A small underwater vehicle is driven by four equal ducted thrusters. Their propellers run forwards and backwards.

Datum: the centre of the drive pin, on the shaft's axis.
- Duct bore: 79 mm.
- Shaft: 5 mm across from 2.5 mm ahead of the pin, where it begins to widen to 6 mm, as far as 16 mm behind the pin, then threaded M4 from 18.5 to 26.5 mm behind it, for a lock nut.
- Drive pin: 2 mm thick, 14 mm long, across the shaft.
- A fixed hub ends 4 mm ahead of the pin; a guard begins 28.5 mm behind it.
- Speed 2,400 rpm, torque 0.12 N m and 0.3 N m at starting.
- The blades must withstand 21.7 N of thrust.
- Fresh and salt water, 0 to 45 °C.

Number needed: four a year.

Twisted blades on a hub would take long on a mill, and four pieces never repay a mould. Sintered nylon gives the shape directly; paint smooths its grain.

The diameter of 76 mm leaves 1.5 mm to the duct. Two blades have a pitch of 60 mm, which eases off close to the hub, so they stand at about 33 degrees there and 14 at the tip. Their sections are plain ellipses, alike at both edges, because the propeller must also pull backwards. The chord grows to 29 mm and ends near 20 mm.

Each blade carries about 10.9 N, some 13.6 mm outside the hub. At the root, about 19 × 3.4 mm, that bends it with roughly 7 MPa, which is low for this nylon.

The hub is 22 mm long. A 5.2 mm bore fits the shaft, and a slot of 15 × 2.2 mm in its front face drops over the pin. The pin takes the torque, and the nut holds the hub on when the propeller pulls backwards.

The model, in FreeCAD:

```python
"""Propeller. z runs along the shaft and points ahead; the centre of the drive pin lies at z = -14."""

import math
import FreeCAD as App
import Part
from FreeCAD import Vector

DUCT_L = 48
PROP_D, PROP_PITCH, PROP_Z, HUB_D, HUB_Z, DRIVE_PIN_Z = 76, 60, -23, 26, (-34, -12), -14
PROP_SEAT_D = 5  # the shaft's diameter in the hub
BLADE = [(8, 15, 3.6), (16, 22, 3.2), (25, 29, 2.6), (33, 27, 2.2), (39, 18, 1.8)]  # radius, chord, thickness


def pin(d, start, end):
    """A cylinder from one point to another."""
    way = Vector(*end) - Vector(*start)
    return Part.makeCylinder(d / 2, way.Length, Vector(*start), way)


def block(x, y, z):
    """A box between two values on each axis."""
    size = [abs(b - a) for a, b in (x, y, z)]
    return Part.makeBox(*size, Vector(min(x), min(y), min(z)))


def blade():
    """One right-handed blade along +x: each section stands at the helix angle of its radius, the innermost, inside the hub, at that of the hub's radius."""
    sections = []
    for radius, chord, thickness in BLADE:
        angle = math.atan(PROP_PITCH / (2 * math.pi * max(radius, HUB_D / 2)))
        center = Vector(radius, 0, PROP_Z)
        along = Vector(0, math.cos(angle), math.sin(angle))
        across = Vector(0, -math.sin(angle), math.cos(angle))
        ellipse = Part.Ellipse(center + along * (chord / 2), center + across * (thickness / 2), center)
        sections.append(Part.Wire([ellipse.toShape()]))
    piece = Part.makeLoft(sections, True, False, False, 8)
    tip = Part.makeCylinder(PROP_D / 2, 4 * DUCT_L, Vector(0, 0, -2 * DUCT_L))
    tip.rotate(Vector(0, 0, 0), Vector(0, 0, 1), 90)
    return piece.common(tip)


low, high = HUB_Z
top, bottom = Vector(HUB_D / 2 - 1, 0, high), Vector(6.5, 0, low)
outline = Part.makePolygon([top, Vector(0, 0, high), Vector(0, 0, low), bottom])
arc = Part.Arc(bottom, Vector(HUB_D / 2 - 0.6, 0, PROP_Z), top).toShape()
profile = Part.Face(Part.Wire(outline.Edges + [arc]))
propeller = profile.revolve(Vector(0, 0, 0), Vector(0, 0, 1), 360)

one = blade()
blades = [one.rotated(Vector(0, 0, 0), Vector(0, 0, 1), angle) for angle in (90, 270)]
propeller = propeller.fuse(blades).removeSplitter()

propeller = propeller.cut(pin(PROP_SEAT_D + 0.2, (0, 0, high), (0, 0, low + 3)))
propeller = propeller.cut(pin(4.3, (0, 0, high), (0, 0, low)))
propeller = propeller.cut(block((-7.5, 7.5), (-1.1, 1.1), (high, DRIVE_PIN_Z - 1)))  # slot for the drive pin

result = propeller.removeSplitter()
Part.show(result)
```
